- Soft outside of a short wrench handle; it spreads a hard pull over the hand and keeps its hold when greasy.
- Datum: the grip's mouth, x along the handle.
- It covers a hard polypropylene core about 90 mm long, up to 28 mm wide and 13 mm thick.
- On both flat sides the core comes to the surface as an oval, 58 × 22 mm, centred at x 36. These ovals stay bare.
- Core and steel tang have a hole through them at x 71: 4 mm in the core, 2.5 mm in the steel.
- Hanging hole: 6.3 mm at x 85.5, its middle 9 mm lined by a core boss 9.4 mm across.
- Hand: at least 85 mm of length to hold; 550 N from the palm at x 57.
- It must not peel or creep along the core.
- Make 50,000 a year.

A thermoplastic elastomer moulded over the core bonds to the polypropylene while hot, so it needs no adhesive. It wraps right round the core and also runs through the hole in core and tang, which pins it mechanically.

The grip is 93 mm long, enough for the whole palm. The finger side has three hollows, near x 12, 42 and 75, and ends in a hook at the butt that stops the hand sliding off. The palm side is one smooth swell, fullest near x 69, so the 550 N push meets no ridge. Thickness grows from about 15 mm at the mouth to 18 mm in the middle.

The ovals stay bare, and the mould shuts off on their rims. Stepped arcs, each 0.5 mm deep, thin the butt round the hanging hole. The mouth's face has 1° of draft, because both mould halves form it.

The part in CadQuery (millimetres):

```python
"""Grip skin."""

from math import radians, tan
import cadquery as cq

seat_at, seat_z, seat_d, seat_hole = (71, 1.2), 2.9, 4, 2.5  # a countersunk hole by which the core's mould holds the tang's end
grip_rows = [
    (0, -14.3, 14.3, 7.1), (0.3, -14.7, 14.7, 7.4), (1, -14.8, 14.8, 7.6), (2.5, -14.5, 14.7, 7.6), (5, -13.9, 14.6, 7.7),
    (8.5, -13.3, 14.5, 7.8), (12.5, -12.8, 14.6, 8), (17, -12.9, 14.7, 8.2), (21, -14.7, 14.8, 8.4), (25, -16.3, 15, 8.5),
    (30, -16, 15.3, 8.7), (36, -14.8, 15.9, 8.8), (42, -14.2, 16.6, 8.9), (47, -14.9, 17.2, 9), (52, -16.8, 17.8, 9),
    (57, -17.8, 18.4, 9), (63, -16.8, 18.8, 9), (69, -15.4, 19, 8.9), (75, -14.8, 18.3, 8.7), (80, -15.5, 16.4, 8.4),
    (84, -16.8, 13.8, 7.9), (87.5, -17.2, 10.7, 7.1), (90, -16.2, 7.4, 5.9), (92, -13.8, 3, 4.1), (93.1, -10.8, -1.8, 2.2),
    (93.5, -8.5, -5, 0.9)]
core_rows = [(0, -12.7, 12.7, 6), (15, -11.3, 12.6, 6.2), (25, -12.6, 12.8, 6.3), (42, -11.6, 13.6, 6.5), (57, -13, 15, 6.5),
             (68, -12, 15, 5.8), (75, -11.6, 14.3, 4.7), (79, -12, 13.3, 3.5), (81.5, -12.6, 11.8, 2.3), (87.5, -13.5, 6.5, 2.1),
             (90.5, -11, 1.5, 1.5)]
section = [(0, 0), (0.015, 1.25), (0.05, 0.975), (0.95, 0.975), (0.985, 1.25), (1, 0)]  # shares of a row's width and half thickness
oval_at, oval_l, oval_w, oval_angle, oval_draft = (36.2, 0.5), 58, 22, -2.5, 0.2  # the same oval on the back
oval_proud = 0.1  # the skin's mould seals on the ovals by squeezing them flush
hang_at, hang_d, hang_draft, boss_d, boss_l = (85.5, -1.8), 6.3, 0.2, 9.4, 9
arc_z, arcs = 8.3, [(79, 10.5), (80.8, 8.5), (81.8, 7.2), (83, 5.8), (84, 4.5)]  # x and radius of the steps round the hanging hole
arc_step, arc_fade, arc_flare = 0.5, 1.8, 0.7  # each step is the grip's own surface, sunk and moved toward the butt
mouth_x, mouth_draft = 0.1, 1  # the mouth's face is formed by both mould halves
gate_at = (62, 14.85)  # a flat on the core's palm side


def tang_seat():
    """The hole in the tang, its two countersinks, and the holes that the mould's pins leave in the core. The skin fills them."""
    return (
        cq.Workplane("XZ", origin=(*seat_at, 0))
        .polyline([(0, 0), (seat_hole / 2, 0), (seat_hole / 2, seat_z - (seat_d - seat_hole) / 2), (seat_d / 2, seat_z),
                   (seat_d / 2, 10), (0, 10)])
        .close()
        .revolve(360, (0, 0, 0), (0, 1, 0))
        .mirror("XY", union=True)
    )


def lofted(rows, ruled=False):
    """A body through full, rounded sections that lean in from the parting plane."""
    wires = []
    for x, y0, y1, z in rows:
        upper = [(y0 + along * (y1 - y0), up * z) for along, up in section]
        lower = [(y, -up) for y, up in reversed(upper)]
        wires.append(cq.Workplane("YZ", origin=(x, 0, 0)).bezier(upper).bezier(lower).wire().val())
    return cq.Workplane(obj=cq.Solid.makeLoft(wires, ruled))


def core_room():
    """The hard sleeve with its boss."""
    beyond_gate = cq.Workplane("ZX", origin=(0, gate_at[1], 0)).rect(100, 300).extrude(10)
    boss = cq.Workplane("XY", origin=(*hang_at, 0)).circle(boss_d / 2).extrude(boss_l / 2, both=True, taper=3)
    return lofted(core_rows, ruled=True).cut(beyond_gate).union(boss).cut(tang_seat())


def ovals():
    """The two ovals, drawn on through the skin until they stand proud of it."""
    return (
        cq.Workplane("XY", origin=(*oval_at, 0))
        .ellipse(oval_l / 2 + oval_draft, oval_w / 2 + oval_draft, rotation_angle=oval_angle)
        .workplane(offset=10)
        .ellipse(oval_l / 2, oval_w / 2, rotation_angle=oval_angle)
        .loft()
        .intersect(lofted(grip_rows).translate((0, 0, oval_proud)))
        .mirror("XY", union=True)
    )


def grip_shape():
    """The outside of the grip, with the stepped arcs and the hanging hole."""
    body = lofted(grip_rows)
    grip = body
    for k, (x, r) in enumerate(arcs, 1):
        riser = cq.Solid.makeCone(r - 4 * arc_flare, r + 4 * arc_flare, 8,
                                  pnt=cq.Vector(x, hang_at[1], arc_z - k * arc_step - 4))
        step = cq.Workplane(obj=riser).cut(body.translate((k * arc_fade, 0, -k * arc_step)))
        grip = grip.cut(step).cut(step.mirror("XY"))

    hanging_hole = (
        cq.Workplane("XZ", origin=(*hang_at, 0))
        .polyline([(0, -10), (hang_d / 2 + hang_draft, -10), (hang_d / 2, 0), (hang_d / 2 + hang_draft, 10), (0, 10)])
        .close()
        .revolve(360, (0, 0, 0), (0, 1, 0))
    )

    # draft on the mouth's face
    lean = 10 * tan(radians(mouth_draft))
    mouth = (
        cq.Workplane("XZ", origin=(mouth_x, 0, 0))
        .polyline([(0, 0), (lean, 10), (-1, 10), (-1, -10), (lean, -10)])
        .close()
        .extrude(20, both=True)
    )
    return grip.cut(hanging_hole).cut(mouth)


skin = grip_shape().cut(core_room().union(ovals()))

result = skin
```
